- Two of these posts carry a saw's upper table and let it slide up and down on the head.
- Heights are measured from the table's surface, downward.
- Table: aluminium, with a reamed 16 mm bore from 0 to 21. The post is fixed here for good, and must not stand above the surface.
- Head: a boss from 21 to 67 with the table down, reamed 16 mm for one post and drilled 16.5 mm for the other. The post slides in it, and a hand screw presses on its side.
- Travel: just under 50 mm, ended by a 16 mm shaft circlip (1 mm thick) that meets the boss from below.
- Load: 300 N at the table's edge, 192 mm to the side of the posts. One post may have to take it alone.
- Sawdust, no oil.
- 8,000 a year.

At 8,000 a year this is a bar-lathe part, so I choose free-cutting steel and zinc-plate it against damp dust.

The sideways load gives 300 N x 192 mm = 58 N m at the table's underside. The thinnest section there is a 15.2 mm relief with a modulus of 345 mm³, so one post alone sees 167 MPa. Cold-drawn bar of this steel yields at more than twice that.

The top 19.6 mm are knurled at 16.04 mm and pressed into the table, ending 0.3 mm below its surface. The relief, 1.1 mm long, separates this seat from the sliding length. That is 15.94 mm in diameter, which leaves 0.06 mm in the reamed boss.

The circlip's groove is placed so that the clip meets the boss after 49.7 mm of travel. Below it, 2.7 mm of full diameter back up the clip. The post is 120.2 mm long, with 0.6 mm chamfers to start it in both bores.

The part in CadQuery (millimetres):

```python
"""Table guide, upright as fitted: z runs upward and the table's surface is at z = 118, so a depth below the surface is 118 - z."""

import cadquery as cq

TABLE_LIFT = 50
GUIDE_D = 16
GUIDE_Z = (51, 97)
DECK = 118

GUIDE_CLIP = GUIDE_Z[0] - TABLE_LIFT + 0.3
GUIDE_GROOVE = 15.2, GUIDE_CLIP - 1.1, GUIDE_CLIP  # for a circlip DIN 471 16
GUIDE_RELIEF = 15.2, GUIDE_Z[1], GUIDE_Z[1] + 1.1  # between the sliding fit and the knurled seat

fit_r = (GUIDE_D - 0.06) / 2
seat_r = (GUIDE_D + 0.04) / 2
groove_r = GUIDE_GROOVE[0] / 2
relief_r = GUIDE_RELIEF[0] / 2

result = (
    cq.Workplane("XZ")
    .polyline([
        (0, GUIDE_CLIP - 3.8),
        (fit_r, GUIDE_CLIP - 3.8),
        (fit_r, GUIDE_GROOVE[1]),
        (groove_r, GUIDE_GROOVE[1]),
        (groove_r, GUIDE_GROOVE[2]),
        (fit_r, GUIDE_GROOVE[2]),
        (fit_r, GUIDE_RELIEF[1]),
        (relief_r, GUIDE_RELIEF[1]),
        (relief_r, GUIDE_RELIEF[2]),
        (seat_r, GUIDE_RELIEF[2]),
        (seat_r, DECK - 0.3),
        (0, DECK - 0.3),
    ])
    .close()
    .revolve(360, (0, 0), (0, 1))
    .faces("<Z or >Z")
    .edges()
    .chamfer(0.6)
)
```
